A sliding 6 mm bar locks each folding arm of a drone, and it needs a finger grip at both ends. The bar has an M3 thread, 8 mm deep, in each end face, which stands 0.2 mm outside the black fork that guides it. Two fingers lift the bar 7.5 mm against 12 N of spring force, sometimes in gloves. A clip 7 mm across sits on the same side of the fork, 14.5 mm below the bar's axis and 5 mm to one side, and the bar can sink 2 mm toward it. The grip must be easy to see and must not snag. With eight on each aircraft, 800 are needed a year.

Each finger lifts only 6 N, so grip and visibility set the shape. A plain round knob needs no alignment when it is screwed on, and it turns from bar in 6061, anodised red to stand out on the black fork.

It is 11 mm across and 8 mm long, enough for a gloved fingertip. With the bar fully sunk, the clip's centre is still 13.5 mm away; less the two radii, 5.5 and 3.5 mm, a gap of 4.5 mm remains.

A 3.2 mm hole passes an M3 × 10 cap screw. The 4 mm floor leaves 6 mm of thread in the bar, and a 6 mm counterbore sinks the 3 mm head 1 mm below the end, so nothing catches. The outer edge is rounded to 1.5 mm for the finger. The inner edge has only a 0.3 mm chamfer.

The model, in OpenSCAD:

```openscad
// Latch knob.

$fn = 96;

M3_FREE = 3.2;
KNOB_D = 11;
KNOB_L = 8;
KNOB_FLOOR = 4;
KNOB_BORE = 6;
KNOB_EDGE = 1.5;
KNOB_CHAMFER = 0.3;

r = KNOB_D / 2;

// Points of a quarter arc about c, from +x round to +y.
function quarter(c, radius, steps = 24) =
    [for (i = [0 : steps]) c + radius * [cos(90 * i / steps), sin(90 * i / steps)]];

rotate_extrude()
    polygon(concat(
        [[M3_FREE / 2, 0], [r - KNOB_CHAMFER, 0], [r, KNOB_CHAMFER]],
        quarter([r - KNOB_EDGE, KNOB_L - KNOB_EDGE], KNOB_EDGE),
        [[KNOB_BORE / 2, KNOB_L], [KNOB_BORE / 2, KNOB_FLOOR], [M3_FREE / 2, KNOB_FLOOR]]
    ));
```
